This cover closes the rear half of a hospital robot's base and must draw off rearward while the cabinet stays on; 300 a year. All sizes are from the robot's middle, at floor level. A front half meets it at the middle, with 2.2 mm left for foam. M4 threads wait 54 mm up, on both flanks 101 mm back and on the tail 72 mm to each side. Castors at 127 mm to the side and 187 back sweep a radius of 64 mm; switchgear reaches 240 back and 150 up. The drive wheels reach 185 mm to each side, 84 back and, when they rise fully on their rockers, 176 up. The cabinet's posts and cables need 81 mm to each side and 116 back, under a neck rim 190 mm wide, ending 135 back and 190 up. The tail carries two charging contacts, 76 and 100 mm up, a receiver at 120, and two 18 mm sensors 86 mm to each side, looking 13° upward. A bumper strip 7 mm thick clips onto a rail stuck round the skirt, 54 mm up, and peels off by hand to bare the M4 screws; its lead enters through the tail 21 mm to one side. Nothing may pass 340 mm from the middle. It is wiped daily.

A deep, light cover at 300 a year suits vacuum-formed ABS, 3 mm thick, with 3° of draft on the skirt. The skirt starts 30 mm above the floor, 410 mm wide and 260 mm behind the middle. Its R85 corners run roughly round the castors' sweep, and the farthest point lies 297 mm out, or 303 mm with the bumper strip.

The tail's shoulder has a radius of 56 mm: it clears the switchgear and gives the upward-looking sensors a face to sit on. The flanks' shoulder has only 30 mm, which clears the fully risen wheels by 3 mm; 56 mm would foul them. The top, at 184 mm, is open toward the front, 170 mm wide and 120 mm back, so the shell slides past the posts. A 5 mm upstand rings this opening. The neck's rim overhangs it, so drips land outside.

Holes are routed or drilled after forming. Those for the M4 screws are 6 mm, which lets the plastic grow by 1 mm each way.

CAD program (build123d, mm):

```python
"""Tail shell."""

import functools
import math
from build123d import *

WALL = 3  # all formed shells
DRAFT = 3
BASE_GAP = 2.2
BASE_W, BASE_R, SKIRT, BASE_TOP, NOSE_R, FLANK_R = 410, 85, 30, 184, 56, 30
BASE_L = 520
BUMPER_Z = 54
SENSOR_TILT = 13
SONAR_X = 86
SONAR_D = 18
LIDAR_Y = -181
LIDAR_D = 54
THROAT_W, THROAT_L, THROAT_R = 170, 240, 16  # the opening in the base under the neck
UPSTAND_H, UPSTAND_W, UPSTAND_R, UPSTAND_LEAN = 5, 7, 3.5, 10  # it rings throat and lidar slot, and the neck's rim drips outside it
UPSTAND_TOP = BASE_TOP + UPSTAND_H
CLEAR = {2: 2.4, 3: 3.4, 4: 4.5, 5: 5.5, 6: 6.6, 8: 9}
PLATE = 4
DECK_Z = 161
DECK_TOP = DECK_Z + PLATE
TAB_X = 72
TAB_Y = 101
DOCK_Z = 88
DOCK_PITCH = 24
DOCK_SCREW = 28
DOCK_STUD = 14
STUD_SLEEVE_D = 6
BEACON_Z = 120
STRIP_LEAD_X, LEAD_D = 21, 5  # the bumpers' leads
SHELL_HOLE = 6
SIDES = (-1, 1)


def sin(angle):
    return math.sin(math.radians(angle))


def cos(angle):
    return math.cos(math.radians(angle))


def tan(angle):
    return math.tan(math.radians(angle))


def four(x, y):
    return [(i * x, j * y) for i in SIDES for j in SIDES]


def skirt(x, y, z):
    """On the base's flank (y given, x = -1 or 1) or on its nose or tail (x given, y = -1 or 1), looking out."""
    lean = (z - SKIRT) * tan(DRAFT)
    if abs(x) == 1:
        return Plane((x * (BASE_W / 2 - lean), y, z), (0, x, 0), (x * cos(DRAFT), 0, sin(DRAFT)))
    return Plane((x, y * (BASE_L / 2 - lean), z), (-y, 0, 0), (0, y * cos(DRAFT), sin(DRAFT)))


def shoulder(x, end):
    """On the round shoulder of the nose (-1) or tail (1), where the sensors sit."""
    z = BASE_TOP - NOSE_R
    y = BASE_L / 2 - (z - SKIRT) * tan(DRAFT) - NOSE_R / cos(DRAFT)
    way = Vector(0, end * cos(SENSOR_TILT), sin(SENSOR_TILT))
    return Plane(Vector(x, end * y, z) + way * NOSE_R, (-end, 0, 0), way)


DOCK, BEACON = skirt(0, 1, DOCK_Z), skirt(0, 1, BEACON_Z)
SKIRT_SCREWS = [skirt(x, y, BUMPER_Z) for end in SIDES for x, y in ((-1, end * TAB_Y), (-TAB_X, end), (TAB_X, end), (1, end * TAB_Y))]
STRIP_LEADS = [skirt(end * STRIP_LEAD_X, end, BUMPER_Z) for end in SIDES]
SONARS = [shoulder(s * SONAR_X, end) for end in SIDES for s in SIDES]
DOCK_HOLES, DOCK_STUDS = four(DOCK_SCREW, DOCK_PITCH / 2), [(s * DOCK_STUD, s * DOCK_PITCH / 2) for s in SIDES]


def rounded(width, low, top, radius, x=0):
    with BuildSketch(mode=Mode.PRIVATE) as outline:
        with Locations((x, (low + top) / 2)):
            RectangleRounded(width, top - low, radius)
    return outline.sketch


def base_inset(z, radius, inset):
    """How far the base's wall stands in from its foot at the height z, under a shoulder of that radius."""
    centre = BASE_TOP - radius
    if z <= centre + (radius - inset) * sin(DRAFT):
        return (z - SKIRT) * tan(DRAFT) + inset / cos(DRAFT)
    return (centre - SKIRT) * tan(DRAFT) + radius / cos(DRAFT) - math.sqrt(max((radius - inset) ** 2 - (z - centre) ** 2, 0))


def upstand_outline(grow):
    with BuildSketch(mode=Mode.PRIVATE) as outline:
        add(rounded(THROAT_W + 2 * grow, -THROAT_L / 2 - grow, THROAT_L / 2 + grow, THROAT_R + grow))
        add(lidar_slot(grow))
        fillet(outline.vertices().filter_by(lambda v: abs(v.X) < LIDAR_D and abs(v.Y + THROAT_L / 2 + grow) < 0.01), 2 * UPSTAND_W - grow)
    return outline.sketch


def upstand(inset):
    """A low plinth in the base's top; the throat is cut from its crown, and the lidar slot lies in the front half. It starts low enough to meet the nose's shoulder."""
    with BuildPart(mode=Mode.PRIVATE) as plinth:
        for z in (BASE_TOP - 2 * UPSTAND_H, UPSTAND_TOP - inset):
            with BuildSketch(Plane.XY.offset(z)):
                add(upstand_outline(UPSTAND_W - (z - BASE_TOP) * tan(UPSTAND_LEAN) - inset / cos(UPSTAND_LEAN)))
        loft(ruled=True)
        fillet(plinth.faces().sort_by(Axis.Z)[-1].edges(), UPSTAND_R - inset)
    return plinth.part


@functools.cache
def base_body(inset=0):
    """The base's form: a drafted skirt, then shoulders that are fuller at the flanks than at nose and tail, and the upstand."""
    levels = [BASE_TOP - NOSE_R + (NOSE_R - inset) * sin(DRAFT + (90 - DRAFT) * k / 16) for k in range(17)]
    with BuildPart(mode=Mode.PRIVATE) as body:
        for rows in ([SKIRT, levels[0]], levels):
            for z in rows:
                flank, nose = base_inset(z, FLANK_R, inset), base_inset(z, NOSE_R, inset)
                with BuildSketch(Plane.XY.offset(z)):
                    RectangleRounded(BASE_W - 2 * flank, BASE_L - 2 * nose, BASE_R - flank)
            loft()
        add(upstand(inset))
    return body.part


def base_holes(end):
    """Round holes in the nose's (-1) or tail's (1) half: (plane, diameter)."""
    holes = ([(at, SHELL_HOLE) for at in SKIRT_SCREWS] + [(at, SONAR_D + 0.5) for at in SONARS + [BEACON]] + [(at, LEAD_D) for at in STRIP_LEADS]
             + [(Plane(DOCK.location * Pos(at)), size) for size, places in ((CLEAR[3], DOCK_HOLES), (STUD_SLEEVE_D + 0.5, DOCK_STUDS)) for at in places])
    return [(at, size) for at, size in holes if at.origin.Y * end > 0]


def throat(end):
    return rounded(THROAT_W, *sorted((end * THROAT_L / 2, -end * (THROAT_R + 2))), THROAT_R)


def lidar_slot(grow=0):
    with BuildSketch(mode=Mode.PRIVATE) as slot:
        with Locations((0, (LIDAR_Y - THROAT_L / 2) / 2)):
            SlotCenterToCenter(-LIDAR_Y - THROAT_L / 2, LIDAR_D + 2 + 2 * grow, rotation=90)
    return slot.sketch


def base_half(end):
    """The base shell is parted across its middle, so that each half draws off level while the cabinet stays on."""
    with BuildPart(mode=Mode.PRIVATE) as shell:
        add(base_body())
        add(base_body(WALL), mode=Mode.SUBTRACT)
        split(bisect_by=Plane((0, end * BASE_GAP / 2, 0), z_dir=(0, end, 0)))
        with BuildSketch(Plane.XY.offset(DECK_TOP)):
            add(throat(end))
        extrude(amount=BASE_TOP, mode=Mode.SUBTRACT)
        for at, size in base_holes(end):
            with Locations(at):
                Hole(size / 2, 2 * WALL)
    return shell.part


with BuildPart() as shell:
    add(base_half(1))

result = shell.part
```
